Behind the cage of a seabed excavator stands an open rack of horizontal rails. One short upright is needed on each side, between the lowest rail and the next.

- Both rails are 50 × 50 box section. Their centres lie 1,335 and 1,640 mm above the ground, one straight above the other.
- The upright is welded all round to both, which closes its ends.
- It carries part of the upper rack and a cable box: 2 kN at most. The umbilical's pull goes elsewhere.
- Depth 1,000 m, so 10 MPa of water pressure.
- Four a year, from a shop that keeps standard sections.

Two kilonewtons is little for any section that suits the rails, so I match their outside: 50 × 50 × 5 box in S355, sawn square. The rails' faces are 1,640 − 1,335 − 50 = 255 apart, and that is the length. The load gives under 3 MPa.

Water pressure matters more. Sealed by its end welds, a wall spanning 40 inside would see about 10 × 40² / (2 × 5²) = 320 MPa, close to yield. Two 14 mm holes in one wall, 90 from each end, let the sea in and most of the air out. The air in the top 83 stays, but at depth the sea squeezes it to under 1 mm, so the pressure inside still matches that outside. They keep clear of the end welds. On deck some water stays below the lower hole, which I accept.

The part in CadQuery (millimetres):

```python
"""Low rack post. It is drawn lying: x runs up the post, from 0 on top of the lowest rail."""

import cadquery as cq

FLOOD = 14  # flood holes
RACK_BAR = dict(w=50, h=50, wall=5)
RAIL = RACK_BAR["w"]
RACK_RAILS = [(1335, 1780), (1640, 1680), (2080, 2060)]  # height and end of each rail

length = RACK_RAILS[1][0] - RACK_RAILS[0][0] - RAIL
wall = RACK_BAR["wall"]

bore = (
    cq.Workplane("YZ")
    .rect(RACK_BAR["w"] - 2 * wall, RACK_BAR["h"] - 2 * wall)
    .extrude(length)
    .edges("|X")
    .fillet(0.5 * wall)
)
flood_holes = (
    cq.Workplane("XZ")
    .pushPoints([(90, 0), (length - 90, 0)])
    .circle(FLOOD / 2)
    .extrude(RACK_BAR["h"])
)

post = (
    cq.Workplane("YZ")
    .rect(RACK_BAR["w"], RACK_BAR["h"])
    .extrude(length)
    .edges("|X")
    .fillet(1.5 * wall)
    .cut(bore)
    .cut(flood_holes)
)

result = post
```
